Between two stiff tubes in an ultra-high-vacuum line sits the one flexible, gas-tight element, made 1,000 times a year. The tubes are coaxial and their ends face each other 30 mm apart. From each end face a straight rim of 19.7 mm outside diameter runs back 0.8 mm, then rounds over at 0.4 mm radius into a 45° cone that falls to a 17.98 mm tube; the element must be made tight on these rims, and the joint can be reached only from outside. It has to take ±1 mm along the axis for 10,000 strokes, and a single 15° bend at fitting, not both together. Inside pressure runs from vacuum to 3 bar above atmosphere, the clear bore is at least 13 mm, and bakes reach 350 °C.

Flexing governs here, so the wall is thin and the folds are many. One 0.15 mm ply of 316L is hydroformed from thin tube into 14 round crests at 2 mm pitch, with half a fold more at each end. The inside is 15 mm and the outside 21.5 mm, a ratio of 1.43 that annealed tube can reach.

At 1 mm each flank moves 0.033 mm over a height of 3.1 mm: 3 × 195,000 × 0.15 × 0.033 / 3.1² = about 300 MPa. Pressure adds 0.3 × 3.1² / (2 × 0.15²) = 64 MPa. The stroke life still has to be tested. The 15° bend leaves some set, but the 0.85 mm gaps between flanks do not close.

Each end has a straight neck 0.8 mm long that centres on the rim. Beyond it a 0.4 mm skirt is rolled down on the cone once the tubes are in, which closes the gap for an outside weld away from the folds.

The model, in build123d:

```python
"""Bellows. One hydroformed ply: U-shaped folds from z = 0 to BELLOWS_L, and beyond each end a neck with its skirt."""

from build123d import *

BELLOWS_D = 21.5
BELLOWS_BORE = 15
PLY = 0.15
PITCH = 2
CRESTS = 14
FOLDS = CRESTS + 1  # half a fold more at each end rises to the neck
BELLOWS_L = FOLDS * PITCH  # between the tubes' end faces
NECK_D = 20
NECK_L = 0.8  # straight: it centres the bellows on the tube's rim
SKIRT_L = 0.4  # rolled down behind the rim and welded at its edge, which bears a fifth of the folds' stress range
FLARE_ANGLE = 45  # of the tube's cone, on which the skirt lies
RIM_R = 0.4  # the neck is rolled over it

bend, knuckle = PITCH / 4, RIM_R + PLY / 2
root, crest, neck = (BELLOWS_BORE + PLY) / 2, (BELLOWS_D - PLY) / 2, (NECK_D - PLY) / 2
inward, outward = (root + bend, -180), (crest - bend, 180)  # where a flank ends, and how the wall turns there
with BuildPart() as bellows:
    with BuildSketch(Plane.XZ):
        with BuildLine():
            wall = JernArc((neck, 0), (0, 1), bend, 90)
            for r, turn in [inward, outward] * CRESTS + [inward, (neck - bend, 90)]:
                wall = Line(wall @ 1, (r, (wall @ 1).Y))
                wall = JernArc(wall @ 1, wall % 1, bend, turn)
            for z, way in [(0, -1), (BELLOWS_L, 1)]:
                wall = Line((neck, z), (neck, z + way * NECK_L))
                wall = JernArc(wall @ 1, wall % 1, knuckle, way * FLARE_ANGLE)
                Line(wall @ 1, wall @ 1 + wall % 1 * SKIRT_L)
        trace(line_width=PLY)
    revolve(axis=Axis.Z)

result = bellows.part
```
